The curved neck of a welding torch comes off for repair. Design the piece at its rear end that passes current, gas and wire on from the torch's core.

Datum is the core's flat front face, 30 mm across. In it are a 16 mm bore, 15 mm deep, and a 3 mm pin that stands out 5 mm, 12 mm from the axis, to set the neck's direction. The torch body round it has a 30 mm bore and ends 12 mm ahead of the datum. Beyond that, a nut pushes a ring of 22.4 mm bore and 34 mm outside against this piece.

The neck is copper tube, 18 mm outside and 11 inside, joined for good. A 4.8 mm wire liner runs through the middle, with 15 l/min of gas round it, which must not leak. Current: 250 A at 60% duty. 400 a year.

Current passes through the flat face, so I make that as large as the body allows: 29.5 mm outside, 16 inside, about 480 mm². That is roughly 0.5 A/mm² at 250 A. Free-cutting brass conducts well enough, turns quickly and takes silver brazing to copper.

Behind the face a 14 mm long spigot, 15.98 mm across, centres the plug in the core. Its 13.6 mm groove holds a 1.5 mm O-ring, squeezed to 1.2 mm. Spigot and face are turned in one chucking, so they sit square together.

Ahead of the face the plug is 15 mm long and stands 3 mm out of the body, where the ring can press it. The neck enters a socket 18.1 mm wide and 12 mm deep, which leaves 0.05 mm all round for the braze. An 8 mm bore gives the gas 32 mm² round the liner. A reamed hole, 6 mm deep, takes the pin.

The part in build123d (millimetres):

```python
"""Neck plug."""

from collections import namedtuple
from build123d import *

UP = (Align.CENTER, Align.CENTER, Align.MIN)
CUT = Mode.SUBTRACT
WAYS = {"+X": (1, 0, 0), "-X": (-1, 0, 0), "+Y": (0, 1, 0), "-Y": (0, -1, 0), "+Z": (0, 0, 1), "-Z": (0, 0, -1)}
Dowels = namedtuple("Dowels", "plane spots d length")  # they stand half in each of the two pieces that meet on the plane


def facing(way, x=0, y=0, z=0):
    """The plane through a point that looks one way; upright planes have their own Y upward."""
    right = {"+X": "+Y", "-X": "-Y", "+Y": "-X"}.get(way, "+X")
    return Plane((x, y, z), x_dir=WAYS[right], z_dir=WAYS[way])


LEAD_IN = 0.5
PRESS = 0.02
TORCH_Z = 107
PLUG_X = 120
NECK_X = 123
RING_X = 135
NECK_D = 18
CORE_D = 30
GAS_WAY = 8
PLUG_SPIGOT = 16
PLUG_GROOVE = (13.6, -10, -8)
INDEX_PIN = Dowels(facing("+X", PLUG_X, 0, TORCH_Z), ((0, 12),), 3, 10)  # it clocks the neck
Turned = namedtuple("Turned", "outside bore threads edge", defaults=((), (), LEAD_IN))


def steps(*rows):
    """Cylinders end to end: z, diameter, z, diameter, ... z."""
    return tuple((rows[k], z) for k in range(1, len(rows), 2) for z in (rows[k - 1], rows[k + 1]))


NECK_PLUG = Turned(steps(-14, PLUG_SPIGOT - PRESS, PLUG_GROOVE[1], PLUG_GROOVE[0], PLUG_GROOVE[2], PLUG_SPIGOT - PRESS, 0, CORE_D - 0.5, RING_X - PLUG_X),
                   steps(-14, GAS_WAY, NECK_X - PLUG_X, NECK_D + 0.1, RING_X - PLUG_X), edge=0.2)


def on(frame, feature):
    """A plane or dowel pattern carried into another frame."""
    place = frame.location if isinstance(frame, Plane) else frame
    return Plane(place * feature.location) if isinstance(feature, Plane) else feature._replace(plane=on(place, feature.plane))


def within(plane, feature):
    """The same feature, in the coordinates of a piece that stands on that plane."""
    return on(plane.location.inverse(), feature)


def rod(d, z0, z1, mode=Mode.ADD, plane=Plane.XY, spots=((0, 0),)):
    with Locations(*[plane.location * Pos(x, y, z0) for x, y in spots]):
        Cylinder(d / 2, z1 - z0, align=UP, mode=mode)


def dowel_holes(*patterns):
    for p in patterns:
        rod(p.d, -p.length / 2 - 1, p.length / 2 + 1, CUT, p.plane, p.spots)


def spun(points, plane=None, rounds=()):
    """A body of revolution from (radius, z); rounds: (index of a corner, its radius)."""
    with BuildPart() as part:
        with BuildSketch(Plane.XZ) as half:
            Polygon(*points, align=None)
            for k, radius in rounds:
                fillet(half.vertices().sort_by_distance((*points[k], 0))[0], radius)
        revolve(axis=Axis.Z)
    return part.part if plane is None else plane.location * part.part


def half_section(t):
    """The closed outline (radius, z) of a turned piece, with its square outer corners broken."""
    inside = t.bore or ((0, t.outside[0][1]), (0, t.outside[-1][1]))
    ring, out = [Vector(d / 2, z) for d, z in (*t.outside, *inside[::-1])], []
    thread_ends = [Vector((th.d - th.pitch) / 2, th.end) for th in t.threads if not th.male]
    for a, b, c in zip(ring[-1:] + ring, ring, ring[1:] + ring[:1]):
        u, v = (b - a).normalized(), (c - b).normalized()
        broken = u.cross(v).Z > 0.95 and b.X > 3.5 and min((b - a).length, (c - b).length) > 1.9 * t.edge and all((b - end).length > 0.1 for end in thread_ends)
        out += [b - u * t.edge, b + v * t.edge] if broken else [b]
    return [(round(p.X, 3), round(p.Y, 3)) for p in out]


def turned(t):
    return spun(half_section(t))


def on_torch(x):
    return facing("+X", x, 0, TORCH_Z)


with BuildPart() as plug:
    add(turned(NECK_PLUG))
    dowel_holes(within(on_torch(PLUG_X), INDEX_PIN._replace(d=INDEX_PIN.d + PRESS)))

result = plug.part
```
